This piece passes a small robot joint's torque, up to 35 N m, from its gear to the next link. Distances run from the seam between the links toward the output. The link has a 63 mm bore from the seam to a stop at 8.3 mm, with six radial M2.5 screws at 4.7 mm and a slot for a 3 mm clocking pin. Inside turns the output bearing's outer ring, 51 mm across, whose face at 23.4 mm has eight M2.5 threads on a 44 mm circle and, inside them, an O-ring that seals against the drum. The joint's fixed side, up to 50.6 mm across, stands in the drum's mouth. The gear's flexible cup ends at 25 mm in a 24 mm boss, with six M4 screws on a 17 mm circle that reach 5.6 mm beyond it, and a 3 mm dowel at a 9.25 mm radius that stands 3.6 mm proud. A 9.58 mm cable tube passes through the middle and must turn with the output, and the gear's grease must stay in. Indoor use, 400 a year.

The drum centres link, bearing, cup and tube on one axis, so it is turned from 6061-T6 bar and then drilled, and the dowel's slot is milled. Its wall round the bearing is 1.5 mm, and 1.2 mm where the bore's relief runs out behind the ring. Torsion there is 35,000 / (2π × 26.4² × 1.19) = 7 MPa, so thin is enough.

A ring 62.94 mm across and 8 mm wide fits the link's bore and takes its screws and pin. The bearing sits in a 51.02 mm bore, relieved near the mouth so that only the last part is tight and the joint's fixed side has 0.5 mm of air.

The floor is 3 mm thick and screwed to the bearing's face. A recess 1.6 mm deep centres the cup. The dowel goes into a slot that is long in the radial direction, so it sets the cup's angle without fighting the recess.

A 26 mm boss on the floor gives the M4 screws their thread. It also holds two radial set screws for the tube, and a groove for an O-ring round it keeps the grease in. The M4 threads run right through the boss, so their screws must be set with thread locker, which seals them.

CAD program (CadQuery, mm):

```python
"""Output drum 14. +Z points to the output; the seam between the links is at z = -1.5, so a distance from the seam is z + 1.5."""

import math
import cadquery as cq

SEAM_GAP = 0.6
RING_WIDTH = 8
LEAD_IN = 0.4
BAND_DEPTH = 1.3
PILOT_PLAY = 0.03
SPIGOT_PLAY = 0.01
RADIAL_SCREW_MARGIN = 2.2  # the margin leaves about 1.5 between a countersink and the link's end
PIN_D = 3
PIN_LENGTH = 6
PIN_SUNK = 0.3
PIN_AT = 3.3
PIN_SLOT_WIDTH = 3.1
CLEARANCE = 2.9
DRILL_POINT, EDGE = 118, 0.3

skin_r = 35.5  # the links at this joint
fit_r = 31.5  # pilot rings of housing and drum
seam = -1.5  # height of the seam between the links
rim_angles = (30, 90, 150, 210, 270, 330)  # screws round each pilot ring
screws = 8  # through the gear, and as many through the drum's floor
screw = 2.5
gear_bolt_r = 22  # the crossed rollers run on this circle too
cup_length = 23.5
boss_r = 12
boss_width = 2.4
cup_screws = 6
cup_screw = 4
cup_screw_length = 8
cup_bolt_r = 8.5
cup_pin_r = 9.25
bearing_r = 25.5
drum_floor = 3
drum_wall = 1.5

AIR = 0.5  # between neighbours that must not touch
CUP_PILOT_DEPTH = 1.6
TUBE_FRONT_D = 9.6
TUBE_CORD = 1
DRUM_RELIEF = 0.3
DRUM_CHAMFER = 2
SET_SCREW_ANGLE = 255
CUP_PIN_TRAVEL = 0.6
REAR_SCREW = 2.5

collar_r = skin_r - BAND_DEPTH
screw_at = screw + RADIAL_SCREW_MARGIN
pin_depth = PIN_LENGTH + PIN_SUNK + 0.2 - (collar_r - fit_r)
ceiling = cup_length - CUP_PILOT_DEPTH
floor_top = ceiling + drum_floor
cup_pin_depth = PIN_LENGTH - boss_width + AIR
drum_boss_r = boss_r + 1
drum_face = cup_length - boss_width + cup_screw_length + 0.4

mouth, bore, fit, body = seam + SEAM_GAP / 2, bearing_r + SPIGOT_PLAY, fit_r - PILOT_PLAY, bearing_r + drum_wall
back, cup, tube = mouth + RING_WIDTH, boss_r + SPIGOT_PLAY, TUBE_FRONT_D / 2
gland, gland_end = tube + 0.8 * TUBE_CORD, cup_length + 1.35 * TUBE_CORD

# From the mouth through the inside to the boss's face, and back along the outside.
drum_section = [
    (bore + DRUM_RELIEF + LEAD_IN, mouth), (bore + DRUM_RELIEF, mouth + LEAD_IN),
    (bore + DRUM_RELIEF, back), (bore, back + AIR), (bore, ceiling),
    (cup + 0.2, ceiling), (cup, ceiling + 0.2), (cup, cup_length),
    (gland, cup_length), (gland, gland_end), (tube, gland_end),
    (tube, drum_face - EDGE), (tube + EDGE, drum_face),
    (drum_boss_r - 0.5, drum_face), (drum_boss_r, drum_face - 0.5), (drum_boss_r, floor_top),
    (body - DRUM_CHAMFER, floor_top), (body, floor_top - DRUM_CHAMFER), (body, back),
    (fit - EDGE, back), (fit, back - EDGE), (fit, mouth),
]

part = (
    cq.Workplane("XZ").polyline(drum_section).close().revolve(360, (0, 0), (0, 1))
    .copyWorkplane(cq.Workplane("XY", origin=(0, 0, floor_top)))
    .polarArray(gear_bolt_r, 0, 360, screws).hole(CLEARANCE, drum_floor)
    .copyWorkplane(cq.Workplane("XY", origin=(0, 0, drum_face)))
    .polarArray(cup_bolt_r, SET_SCREW_ANGLE + 180 / cup_screws, 360, cup_screws).hole(cup_screw)
)

# The cup's screws, and between them its dowel slot and the two set screws that hold the cable tube.
pin_slot = (
    cq.Workplane("XY", origin=(0, 0, cup_length))
    .center(cup_pin_r, 0)
    .slot2D(CUP_PIN_TRAVEL + PIN_SLOT_WIDTH, PIN_SLOT_WIDTH)
    .extrude(cup_pin_depth)
)
part = part.cut(pin_slot.rotate((0, 0, 0), (0, 0, 1), SET_SCREW_ANGLE + 360 / cup_screws))

set_screw = (
    cq.Workplane("YZ", origin=(tube - AIR, 0, (floor_top + drum_face) / 2))
    .circle(REAR_SCREW / 2)
    .extrude(drum_boss_r - tube + AIR + 1)
)
for angle in (SET_SCREW_ANGLE, SET_SCREW_ANGLE + 2 * 360 / cup_screws):
    part = part.cut(set_screw.rotate((0, 0, 0), (0, 0, 1), angle))

# The tapped holes and the pin's blind hole round the pilot ring; its wall is thin, so the thread goes through.
rim_screw = (
    cq.Workplane("YZ", origin=(bearing_r - 1, 0, seam + screw_at))
    .circle(screw / 2)
    .extrude(fit_r - bearing_r + 2)
)
for angle in rim_angles:
    part = part.cut(rim_screw.rotate((0, 0, 0), (0, 0, 1), angle))

pin_end = fit_r - pin_depth
pin_point = PIN_D / 2 / math.tan(math.radians(DRILL_POINT / 2))
pin_hole = (
    cq.Workplane("XZ", origin=(0, 0, seam + PIN_AT))
    .polyline([(fit_r + 1, 0), (fit_r + 1, PIN_D / 2), (pin_end, PIN_D / 2), (pin_end - pin_point, 0)])
    .close()
    .revolve(360, (0, 0), (1, 0))
)
part = part.cut(pin_hole)

result = part
```
